Each edge of a robot's column has a light opening 426 mm tall, with 26 mm corner radii, that starts 95 mm from the column's centreline and runs out to the shell's rim; a part is needed to close it from inside and spread the light of LEDs that stand 17 mm apart and about 50 mm away. The shell is 3 mm thick, and its inner face has a 327 mm radius about a point on the centreline 299 mm behind the rim's plane, then an 11 mm radius about a point 104 mm out and 0.7 mm behind that plane. The column's back shell meets this rim, and its tongue runs up past the opening: it stands 2 mm forward of the rim's plane, with its inner face 115 mm from the centreline. Guests may knock it and staff wipe it; 2,400 are needed a year.

The opening lies on a surface that is curved in plan but straight in height, so one constant section fits all of it. I extrude opal polycarbonate and saw it to length, which needs only a die. Polycarbonate stands knocks that would crack acrylic.

The outer face follows the shell's inside with 0.05 mm left for the bond. The wall is just under 2 mm. The LEDs are about three times as far away as they are apart, so their spots merge on the opal wall.

The piece is 438 long, which laps 6 mm behind the shell at top and bottom. It also starts 89 mm from the centreline, 6 mm inside the opening's edge. These laps carry the adhesive. The ends can stay square, because the opening's rounded corners lie wholly in front of them. On the open side the section stops 0.5 mm short of the rim's plane, where the tongue still covers the gap. There the outer face is trimmed flat at 114.5 mm from the centreline, which leaves 0.5 mm beside the tongue and a wall of 1.6 mm at the edge. If it followed the shell's inside to 0.1 mm short of the rim's plane, it would reach 114.94 mm and clear the tongue by only 0.06 mm. Both gaps are less than moulded shells vary, so the back shell's rim or its tongue could land on the edge and hold the shells apart.

CAD program (CadQuery, mm):

```python
"""Side diffuser."""

import math
import cadquery as cq

WALL = 3  # the column's shell
COLUMN_R = 118
CROWN_R, CROWN_EDGE = 330, 14
LIGHT_Z = (412, 838)
LIGHT_X = 95
LIGHT_LAP = 6
LIGHT_T = 2
RIM_GAP = 0.5  # from the open edge to the rim's plane
EDGE_X = 114.5  # the outer face is trimmed flat here, 0.5 clear of the back shell's tongue

LENGTH = LIGHT_Z[1] - LIGHT_Z[0] + 2 * LIGHT_LAP


def sin(degrees):
    return math.sin(math.radians(degrees))


def cos(degrees):
    return math.cos(math.radians(degrees))


def tan(degrees):
    return math.tan(math.radians(degrees))


def crown_section(inset, past):
    """Half of the column front's section, x out and y forward of the seam: a wide crown and a small edge radius."""
    edge_x, edge_y = COLUMN_R - CROWN_EDGE * cos(3), -CROWN_EDGE * sin(3)
    centre_y = edge_y - math.sqrt((CROWN_R - CROWN_EDGE) ** 2 - edge_x ** 2)
    meet = math.degrees(math.atan2(edge_y - centre_y, edge_x))

    def small(angle):
        r = CROWN_EDGE - inset
        return (edge_x + r * cos(angle), edge_y + r * sin(angle))

    def wide(angle):
        r = CROWN_R - inset
        return (r * cos(angle), centre_y + r * sin(angle))

    rim = small(3)
    return (
        cq.Workplane("XY", origin=(0, 0, -LENGTH / 2))
        .moveTo(*rim)
        .threePointArc(small((3 + meet) / 2), small(meet))
        .threePointArc(wide((meet + 90) / 2), (0, centre_y + CROWN_R - inset))
        .lineTo(0, -past)
        .lineTo(rim[0] + (rim[1] + past) * tan(3), -past)
        .close()
    )


window = cq.Workplane("XY", origin=(LIGHT_X - LIGHT_LAP, RIM_GAP, 0)).box(
    EDGE_X - LIGHT_X + LIGHT_LAP, 50, LENGTH, centered=(False, False, True)
)

result = (
    crown_section(WALL + 0.05, 2).extrude(LENGTH)
    .cut(crown_section(WALL + LIGHT_T, 3).extrude(LENGTH))
    .intersect(window)
)
```
